- Right half of a toy excavator's hollow boom. Datum: foot pivot and the seam; x rearward, y up, and depth measured rightward from the seam, in mm.
- Foot: 3 mm pin at (0, 0), between cheeks 9.7 from the seam. A lever 3.9 thick sits on the left half's hub there, starting 2 left of the seam, and must be kept on it.
- Stick: 7.1 to each side, on a 4 mm pin at (−174, 34).
- Lift-cylinder pin: 3 mm plain shank pressed in at (−64.5, 41), its shoulder stopping at depth 11.7 and its tip at 3.1.
- A moving rod reaches depth 1.2 inside. Another rod, which reaches depth 3.1, turns on a 3 mm post from the left half that ends at depth 4.7 at (−163, 28.5).
- Crank wheel: turns in the foot's opening, its teeth at depth 1.4 to 5.3 and its back at 7.1.
- Stick cylinder: eye 4 wide, centred on the seam at (−88, 65); its peg, from the left half, ends 2 mm thick at depth 3.4.
- At the seam: four pipe-rack feet, 2.9 wide and reaching depth 1.05, at (−139, 47), (−108, 51.5), (−39, 49.6), (−21, 32.5); a 2.2 hose at (−55.5, 21), depth 1.8; the lamp's two 1 mm wires near (−14, −1).
- Four 2.3 screws enter from this side at (−139, 31.5), (−104, 45.4), (−66, 50.6), (−40.4, 44.2); left bosses end at depth 1.5.
- 1.1 N m at the foot when blocked in mid-swing, more near the ends of the swing; shared by both halves. Sand.
- 100,000 a year.

Rods have to run inside, so the boom is a closed box split along its middle, and this half is a tray in moulded ABS with 1.6 mm walls. It is 9 mm deep plus a 0.5 mm raised edge, which leaves 0.2 mm to the cheek.

Just ahead of the foot's openings the closed box is 18 mm wide and about 20 mm deep, with a section modulus near 620 mm³. The load gives 1,100 / 620 = 1.8 MPa, so moulding sets the walls rather than strength.

Both ends are cut open as forks: one clears the stick by 0.3 mm, the other lets the lever and one rod out and the crank wheel in. Their edges lean 3° so that the mould shuts on them without slides.

The lift pin's boss runs from depth 11.7 to 1.5. It grips the whole shank, and its end guides the moving rod. A curved rib crosses the seam and keeps the lever on its hub. Sunk wells hide the four screw heads.

The part in build123d (millimetres):

```python
"""Right boom half. Depth from the seam runs along -z."""

import math
from build123d import *

def polar(at, length, angle):
    return at[0] + length * math.cos(math.radians(angle)), at[1] + length * math.sin(math.radians(angle))


WALL = 1.6
DRAFT, FINE_DRAFT, SHUT_OFF = 1.0, 0.6, 3  # the last on windows, where steel shuts on steel
INSIDE_R = WALL / 2
PILOT_D = 1.85
CLEAR_D = 2.6
HEAD_ROOM = 5.2
BOSS_D, WELL_D, SEAT = 4.7, 7.4, 1.4
PIN_D = 3.0
PIN_CLOSE = 3.1
PIN_GRIP = 2.95
SHOULDER_D = 4.0
LEAD_IN = 0.4
PEG_TIP_D = 2
GLUE_PLAY = 0.1
CRANK_TEETH_Z = (-5.3, -1.4)
STICK_ROD_Z = (-1.2, 1.8)
LEVER_Z = (2, 5.9)
BUCKET_ROD_Z = (-3.1, -0.3)
CHEEK = (9.7, 11.7)
LIFT_LUG = (3.1, 6.1)
BOOM_W = 9
FLANGE = 0.5
STICK_PIN, LIFT_EYE, STICK_BARREL, LAMP_AT = (-174, 34), (-64.5, 41), (-88, 65), (-82.5, 41)
BOOM_BACK = [(-174, 40.5), (-160, 42, 25), (-146, 46, 25), (-50, 60, 36), (11.2, 2, 8)]
BOOM_PLAN = [*BOOM_BACK, (2.5, -10.2, 8), (-62, 24.7, 48), (-156, 25, 60), (-181, 28, 6.2), (-181, 40.5, 6.2)]
BOOM_SCREWS, BOOM_SCREW_Z, ROD_POST = [(-139, 31.5), (-104, 45.4), (-66, 50.6), (-40.4, 44.2)], -1.5, (-163, 28.5)
LEVER_PEG, LEVER_PEG_D, LEVER_HUB_D, LAMP_PEG_D = (-17, 9.5), 5, 6.2, 6.4
CLIPS = [(-139, 47, 8.3), (-108, 51.5, 8.3), (-39, 49.6, -43.4), (-21, 32.5, -43.4)]  # x, y, slope
EYE_W = 4
HOSE_GRIP = 1.9
BELLY_PORT = (-55.5, 21)


def outline(*corners):
    """A polygon; a corner's third number is its radius."""
    with BuildSketch() as sketch:
        Polygon(*[c[:2] for c in corners], align=None)
        for x, y, radius in [c for c in corners if len(c) > 2 and c[2]]:
            fillet(sketch.vertices().sort_by_distance((x, y, 0))[0], radius)
    return sketch.sketch


def rect(x0, y0, x1, y1, radius=0):
    return outline((x0, y0, radius), (x1, y0, radius), (x1, y1, radius), (x0, y1, radius))


def discs(d, *places):
    with BuildSketch() as sketch:
        with Locations(*(places or [(0, 0)])):
            Circle(d / 2)
    return sketch.sketch


def slot(a, b, width):
    with BuildSketch() as sketch:
        with Locations(((a[0] + b[0]) / 2, (a[1] + b[1]) / 2)):
            SlotCenterToCenter(math.dist(a, b), width, rotation=heading(a, b))
    return sketch.sketch


def fan(r0, r1, middle, angle):
    """A piece of a ring."""
    return (discs(2 * r1) - discs(2 * r0)) & outline((0, 0), polar((0, 0), 3 * r1, middle - angle / 2), polar((0, 0), 3 * r1, middle + angle / 2))


def inset(shape, by):
    with BuildSketch() as sketch:
        add(shape)
        if by:
            offset(amount=-by, kind=Kind.INTERSECTION)
    return sketch.sketch


def heading(a, b):
    return math.degrees(math.atan2(b[1] - a[1], b[0] - a[0]))


def prism(sketch, start, end, lean=DRAFT, on=Plane.XY):
    """A sketch extruded from one level to another, narrowing by its draft on the way."""
    way = Vector(0, 0, math.copysign(1, end - start))
    solids = []
    for face in sketch.faces():
        solid = Solid.extrude(face.moved(Pos(0, 0, start)), way * abs(end - start))
        if lean:
            solid = solid.draft([f for f in solid.faces() if abs(f.normal_at().Z) < 0.5], Plane((0, 0, start), z_dir=way), lean)
        solids.append(solid.moved(on.location))
    return solids[0] if len(solids) == 1 else Compound(solids)


def pad(sketch, start, end, lean=DRAFT, on=Plane.XY):
    add(prism(sketch, start, end, lean, on))


def pocket(sketch, start, end, lean=DRAFT, on=Plane.XY):
    add(prism(sketch, start, end, lean, on), mode=Mode.SUBTRACT)


def lead_in(d, at, face, way, on=Plane.XY):
    """A chamfer at the mouth of a hole that runs from that face along +z (way 1) or -z."""
    add(Solid.make_cone(d / 2 + LEAD_IN, d / 2 - 0.1, LEAD_IN + 0.1, Plane((*at, face), z_dir=(0, 0, way))).moved(on.location), mode=Mode.SUBTRACT)


def at_level(shape, z):
    return shape.edges().filter_by(lambda e: all(abs((e @ t).Z - z) < 0.001 for t in (0, 0.4, 1)))


def round_pocket(sketch, start, end, lean=DRAFT, radius=INSIDE_R):
    """A pocket whose walls run into its floor with a radius."""
    room = prism(sketch, start, end, lean)
    add(room.fillet(radius, at_level(room, end)), mode=Mode.SUBTRACT)


def screw_bosses(places, root, face, on=Plane.XY):
    """Bosses with pilot holes."""
    pad(discs(BOSS_D, *places), face, root, -FINE_DRAFT, on)
    pocket(discs(PILOT_D, *places), face, face + math.copysign(min(abs(root - face) + 0.5, 10), root - face), FINE_DRAFT, on)


def screw_wells(places, outside, face, on=Plane.XY):
    """Sunk seats for screw heads."""
    way = math.copysign(1, face - outside)
    pad(discs(WELL_D, *places), face, outside + way, -FINE_DRAFT, on)
    pocket(discs(HEAD_ROOM, *places), face - way * SEAT, outside - way, -FINE_DRAFT, on)
    pocket(discs(CLEAR_D, *places), face, face - 2 * way, 0, on)


def link_shell(plan, width, s, room=None):
    """Half a box beam with a raised flange round its side."""
    with BuildPart() as shell:
        pad(plan, 0, s * (width + FLANGE))
        round_pocket(inset(room or plan, WALL), 0, s * (width - WALL))
        pocket(inset(plan, 1.8), s * (width + FLANGE), s * width, 0)
    return shell.part


def eye_seat(place, s):
    """A cylinder's eye rides on a peg of the left lug that ends in the right one."""
    if s > 0:
        pad(discs(PIN_D, place), EYE_W / 2 + 0.3, -EYE_W / 2, FINE_DRAFT)
        pad(discs(PEG_TIP_D, place), -EYE_W / 2, -EYE_W / 2 - 1.4, FINE_DRAFT)
    else:
        pocket(discs(PEG_TIP_D + 0.2, place), -EYE_W / 2, -EYE_W / 2 - 1.6, 0)


def rod_post(place, root, low, high, s):
    """A post between two halves, with shoulders either side of a coupling rod's eye."""
    if s > 0:
        pad(discs(4.6, place), high, root, -FINE_DRAFT)
        pad(discs(PIN_D, place), high, low - 1.4, FINE_DRAFT)
    else:
        pad(discs(4.9, place), low, -root, -FINE_DRAFT)
        pocket(discs(PIN_D + 0.1, place), low, low - 1.6, 0)


def boom_windows(s):
    """The fork for the stick, the fork for crank, rod and lever, and in the right half a notch for the lamp's lead."""
    forks = [outline((-186, 19), (-158.6, 19), (-158.6, 34), (-150.1, 38), (-150.1, 50), (-186, 50)), outline((-2.1, -12), (25, -12), (25, 14), (1.1, 14), (1.1, 5), (-2.1, 0))]
    notch = [prism(rect(-15.5, -4, -12, 2), -4.2, 0, -SHUT_OFF)] if s < 0 else []
    return Compound([prism(fork, s * (BOOM_W - WALL), 0, -SHUT_OFF) for fork in forks] + notch)


s = -1

plan, inner, outer = outline(*BOOM_PLAN), BOOM_W - WALL, BOOM_W + FLANGE
with BuildPart() as boom:
    add(link_shell(plan, BOOM_W, s))
    add(boom_windows(s), mode=Mode.SUBTRACT)
    pad(outline((-94, 52.5), (-92.5, 70.5, 3.6), (-73, 56.2)), s * (EYE_W / 2 + 0.3), s * 4.8)  # stick cylinder lug
    eye_seat(STICK_BARREL, s)
    pad(discs(11.6, STICK_PIN) + discs(9), s * BOOM_W, s * outer, 0)
    pad(discs(10.5, LIFT_EYE), s * BOOM_W, s * CHEEK[1], 25)
    pad(discs(6.2, LIFT_EYE), STICK_ROD_Z[s > 0] + s * 0.3, s * inner, -FINE_DRAFT)  # seat of the lift pin; its end guides the rod
    pocket(discs(PIN_GRIP + 0.04, LIFT_EYE), s * CHEEK[1], s * (LIFT_LUG[0] - 0.2), 0.25)
    lead_in(PIN_GRIP - 0.2, LIFT_EYE, s * CHEEK[1], -s)
    pad(discs(8), LEVER_Z[1] if s > 0 else CRANK_TEETH_Z[0] - 0.3, s * inner, -FINE_DRAFT)
    pad(slot((-43.5, 44), (-41, 39), 1.8), s * BOOM_W, s * (BOOM_W + 0.8), 10)
    rod_post(ROD_POST, inner, BUCKET_ROD_Z[0] - 0.2, BUCKET_ROD_Z[1] + 0.3, s)
    for x, y, slope in CLIPS:
        pocket(rect(-1.5, -2.5, 1.5, 1).moved(Location((x, y, 0), slope)), 0, s * 1.1, 0)
    pocket(rect(-HOSE_GRIP / 2, -3, HOSE_GRIP / 2, 3).moved(Pos(BELLY_PORT)), 0, s * 2.9, 0)
    if s > 0:
        screw_bosses(BOOM_SCREWS, inner, BOOM_SCREW_Z)
        pad(discs(LEVER_PEG_D + 1.4, LEVER_PEG), LEVER_Z[1], inner, -FINE_DRAFT)
        pad(discs(LEVER_HUB_D) + discs(LEVER_PEG_D, LEVER_PEG), LEVER_Z[1], LEVER_Z[1] - 3, 0)
        pocket(discs(2, LEVER_PEG), LEVER_Z[0], inner)
        pocket(discs(LAMP_PEG_D + GLUE_PLAY, LAMP_AT), BOOM_W, inner, 0)
    else:
        screw_wells(BOOM_SCREWS, -BOOM_W, BOOM_SCREW_Z)
        pad(fan(3.3, 4.9, 190, 50), LEVER_Z[0], -inner, -FINE_DRAFT)  # holds the lever on its hub
    pocket(discs(PIN_CLOSE) + discs(SHOULDER_D + 0.1, STICK_PIN), s * outer, 0, 0)

result = boom.part
```
